The end of a worm's bearing housing must be closed against coolant from outside and against the gear oil inside, which stands 14 mm above the worm's axis. The housing's flat face is the datum. It has a 97 mm bore with a chamfered mouth, free for more than 100 mm inward, and six M6 threads, 14 mm deep, on radius 57 mm, the first at 30°. Nuts and screw heads around it leave a clear circle of 140 mm on the face. There is no load beyond the oil's own head. Fitters take the closure off now and then to reach a locknut, when it may have stuck. Quantity: 20 a year.

With oil above the axis, the joint is always wetted, so it gets a rubber seal and doesn't rely on the flat face. An O-ring of 3 mm cord lies halfway along a 14 mm pilot. There it seals inside the screw circle, and no thread needs sealing. The pilot is 96.9 mm, since it only closes the bore and centres nothing. Its 1 x 3 mm lead-in helps it into the mouth.

The flange is 130 mm in diameter, inside the clear circle, and 12 mm thick, so the six M6 heads sink into it.

A stuck O-ring grips, and a flush cap offers no hold. An M8 thread in the middle therefore takes a puller. It is blind, drilled about 18 mm into 26 mm of metal, and can't leak. The cap is turned from C45 and painted outside.

The part in OpenSCAD (millimetres):

```openscad
// Worm cap.

$fn = 192;

PITCH = 1.25;         // M8, ISO 261
CORE = 6.8;           // M8
CLEAR = 6.6;          // M6, ISO 273
SINK = 11;            // M6, DIN 974
GROOVE = [2.4, 4.1];  // O-ring groove for a 3 mm cord: depth, width
SUNK = 7;             // depth of a counterbore
CAP_PLAY = 0.1;       // off the diameter of the pilot, which only seals
EDGE = 1;
LEAD_IN = [1, 3];
CARTRIDGE_MOUTH = 97;
CAP_D = 130;
CAP_T = 12;
CAP_PILOT_L = 14;
CAP_SCREWS = [57, 6, 30];  // hole circle: radius, count, first angle
PULLER_D = 8;
PULLER_DEPTH = 14;
eps = 0.01;

// The half section (radius, z), with its O-ring groove.
module cap_section() {
    pilot_r = (CARTRIDGE_MOUTH - CAP_PLAY) / 2;
    cap_r = CAP_D / 2;
    difference() {
        polygon([
            [0, -CAP_PILOT_L],
            [pilot_r - LEAD_IN[0], -CAP_PILOT_L],
            [pilot_r, -CAP_PILOT_L + LEAD_IN[1]],
            [pilot_r, 0],
            [cap_r - EDGE, 0],
            [cap_r, EDGE],
            [cap_r, CAP_T - EDGE],
            [cap_r - EDGE, CAP_T],
            [0, CAP_T]
        ]);
        translate([CARTRIDGE_MOUTH / 2 - GROOVE[0], -CAP_PILOT_L / 2 - GROOVE[1] / 2])
            square(GROOVE);
    }
}

// A stepped hole down from the origin: [diameter, depth] from the mouth inward.
module drill(steps) {
    for (s = steps)
        translate([0, 0, -s[1]])
            cylinder(d = s[0], h = s[1] + eps);
}

module tap(d, depth) {
    drill([[d, depth], [CORE, depth + 3 * PITCH]]);
}

module counterbore(through) {
    drill([[SINK, SUNK], [CLEAR, through + eps]]);
}

difference() {
    rotate_extrude() cap_section();

    for (k = [0 : CAP_SCREWS[1] - 1])
        rotate([0, 0, CAP_SCREWS[2] + k * 360 / CAP_SCREWS[1]])
            translate([CAP_SCREWS[0], 0, CAP_T])
                counterbore(CAP_T);

    // The middle hole takes a puller.
    translate([0, 0, CAP_T])
        tap(PULLER_D, PULLER_DEPTH);
}
```
